A finger must reach a small side-push switch inside a toy's closed tub, and this part passes the push through the wall. Distances run outward from the tub's axis, heights from the ground. The wall's inner face is at 14.66 mm and its outer face at 16.1. Its opening is 4.7 wide and 2.8 high with rounded corners, centred at height 14.6. The switch's plunger is 2.0 wide and 1.2 high, centred at height 15.35, with its face at 13.55; it moves 0.2 mm at 1.6 N. A careless push reaches 10 N. The switch hangs from a circuit board, underside at height 17, which is lowered into place after this part. The part must not fall out either way. Dry rooms, 500,000 a year.

The part goes in from inside the tub, so a flange can keep it from falling outward, and the switch keeps it from falling back. It is moulded in ABS in a two-plate tool parted at the flange.

The key is 4.4 x 2.5 mm, which leaves 0.15 mm all round in the opening. It ends at 17.5 mm, 1.4 proud of the wall, and is still proud after its 0.35 mm stroke. The flange is 0.7 mm larger on every side and 0.9 thick. That overlaps the wall by 0.55 mm and covers the plunger, although the plunger sits 0.75 mm above the opening's centre.

The flange's back stands 0.15 mm off the plunger, so the switch is not held pressed. Its edge has a 0.4 mm chamfer that lets the switch slide down behind it. The fingertip end is rounded by 0.5 mm.

The model, in build123d:

```python
"""Button cap. A key that goes through the wall from inside; its flange keeps it in, and slopes so that the switch slides down behind it.

x runs outward and z up. The origin is the middle of the flange's back, 13.7 mm from the tub's axis and 14.6 mm above the ground."""

from build123d import *

WALL = 0.9
RIB_DRAFT = 0.6
SWITCH_X = 11.5
BUTTON_OUT = 2.05
KEY_W = 4.4
KEY_H = 2.5
KEY_TIP_X = 17.5
KEY_FLANGE = 0.7
KEY_GAP = 0.15
KEY_X = SWITCH_X + BUTTON_OUT + KEY_GAP

with BuildPart() as cap:
    with BuildSketch(Plane.YZ):
        RectangleRounded(KEY_W + 2 * KEY_FLANGE, KEY_H + 2 * KEY_FLANGE, 1)
    extrude(amount=WALL)
    chamfer(cap.edges().group_by(Axis.X)[0], 0.4)
    with BuildSketch(Plane.YZ.offset(WALL)):
        RectangleRounded(KEY_W, KEY_H, 1)
    extrude(amount=KEY_TIP_X - KEY_X - WALL, taper=RIB_DRAFT)
    fillet(cap.edges().group_by(Axis.X)[-1], 0.5)

result = cap.part
```
